A small laboratory centrifuge needs a floor that carries all its units and adds up to 1.5 kg of steadying weight; 20,000 are needed a year. Measured in mm from the rotor axis (x rearward), it takes four feet with 6 mm necks at (-100.5, ±43) and (54.5, ±89); M4 screws for three mounts at radius 32 (30°, 150°, 270°) and for the bowl at (-62, ±24) and (47, ±48); housing screws of 3.5 mm at (-48, ±96) and (70, ±77); press-in standoffs in 4.2 mm holes at the corners of 69.85 x 44.45 round (0, 57) and 76 x 40 round (-2, -69); 4 mm earth studs at (62, ±50); and tapped M3 holes at (-60.9, 52.1) and (-79.2, 71.9). It must also pass a 4 mm rod at (-91, -19.5), a cable tie at (45, 19) and cooling air within 30 mm of the axis, inside an ellipse 247 x 221 centred at x = -5 and cut off at x = 80.8.

The floor has to be heavy, flat and full of accurately placed holes, so it is one stamping in galvanised steel. At 4 mm thick it weighs about 1.2 kg: 37,200 mm² x 4 mm x 7.85 g/cm³.

The outline is an ellipse of 245 x 219 mm, 1 mm inside the room along the curve, cut flat at x = 80.5. The two rear corners are rounded to 6 mm.

Air enters through six radial slots, 18 x 4 mm, between radii of 10 and 28 mm. They are as wide as the sheet is thick, which a punch can still pierce. The two M3 holes are narrower than the sheet, so they are drilled and tapped in a jig afterwards.

The screws from below, the release rod and the cable tie share one hole size, 4.5 mm. The tie passes through two such holes 11 mm apart, and the steel between them is its bridge.

CAD program (CadQuery, mm):

```python
"""Base."""

from math import acos, atan2, cos, degrees, hypot, radians, sin
import cadquery as cq

CROWN = [(9.5, -131, 121, 113), (45, -129, 113, 111.5), (74, -104, 123, 106.5), (114, -85, 99, 87.5), (126, -36, 44, 38), (126, 4, 4, 0)]
WALL = 2.5
HOUSING_SCREWS = [(x, s * y) for x, y in ((-48, 96), (70, 77)) for s in (1, -1)]
FEET = [(x, s * y) for x, y in ((-100.5, 43), (54.5, 89)) for s in (1, -1)]
FOOT_HOLE = 6
BASE_T = 4
BASE_REAR_X = 80.5
EARTHS = [(62, 50), (62, -50)]  # a stud each for the inlet and the motor
RELEASE_AT, TIE_AT = (-91, -19.5), (45, 19)  # hole for the release rod; tie bridge for the mains wires
TIE_HOLES = [(TIE_AT[0] + s * 5.5, TIE_AT[1]) for s in (1, -1)]
BRAKE_AT = (-70, 62)
BRAKE_PITCH = (18.3, 19.8)
BRAKE_SCREWS = [(BRAKE_AT[0] + s * BRAKE_PITCH[0] / 2, BRAKE_AT[1] - s * BRAKE_PITCH[1] / 2) for s in (1, -1)]
SUPPLY_AT = (0, 57)
SUPPLY_PITCH = (69.85, 44.45)
MAIN_AT = (-2, -69)
MAIN_PITCH = (76, 40)
STANDOFFS = [(x + i * a / 2, y + j * b / 2) for (x, y), (a, b) in ((SUPPLY_AT, SUPPLY_PITCH), (MAIN_AT, MAIN_PITCH)) for i in (1, -1) for j in (1, -1)]
MOUNT_R = 32
MOUNT_ANGLE = 30
FRONT_LEGS, REAR_LEGS = [(-62, 24), (-62, -24)], [(47, 48), (47, -48)]


def ring_of(radius, count, start):
    return [(radius * cos(a), radius * sin(a)) for k in range(count) for a in [radians(start + 360 * k / count)]]


MOUNTS = ring_of(MOUNT_R, 3, MOUNT_ANGLE)

_, front, rear, half = CROWN[0]
middle = (front + rear) / 2
a, b = (rear - front) / 2 - WALL - 1, half - WALL - 1
corner_r = 6

# the ellipse parameter t where the corner arc meets the ellipse
t = acos((BASE_REAR_X - middle) / a)
for _ in range(20):
    normal_x = b * cos(t) / hypot(b * cos(t), a * sin(t))
    t = acos((BASE_REAR_X - middle - corner_r * (1 - normal_x)) / a)
turn = atan2(a * sin(t), b * cos(t))
corner_x, corner_y = BASE_REAR_X - corner_r, b * sin(t) - corner_r * sin(turn)
mid_x, mid_y = corner_x + corner_r * cos(turn / 2), corner_y + corner_r * sin(turn / 2)

base = (
    cq.Workplane("XY")
    .moveTo(BASE_REAR_X, -corner_y)
    .lineTo(BASE_REAR_X, corner_y)
    .threePointArc((mid_x, mid_y), (middle + a * cos(t), b * sin(t)))
    .ellipseArc(a, b, degrees(t), 360 - degrees(t))
    .threePointArc((mid_x, -mid_y), (BASE_REAR_X, -corner_y))
    .close()
    .extrude(BASE_T)
)
for d, places in ((FOOT_HOLE, FEET), (4.5, FRONT_LEGS + REAR_LEGS + HOUSING_SCREWS + MOUNTS + TIE_HOLES + [RELEASE_AT]), (4.2, STANDOFFS), (4, EARTHS), (3, BRAKE_SCREWS)):
    base = base.pushPoints(places).circle(d / 2).cutBlind(BASE_T)
base = base.polarArray(19, 0, 360, 6).slot2D(18, 4).cutBlind(BASE_T)  # air inlet

result = base
```
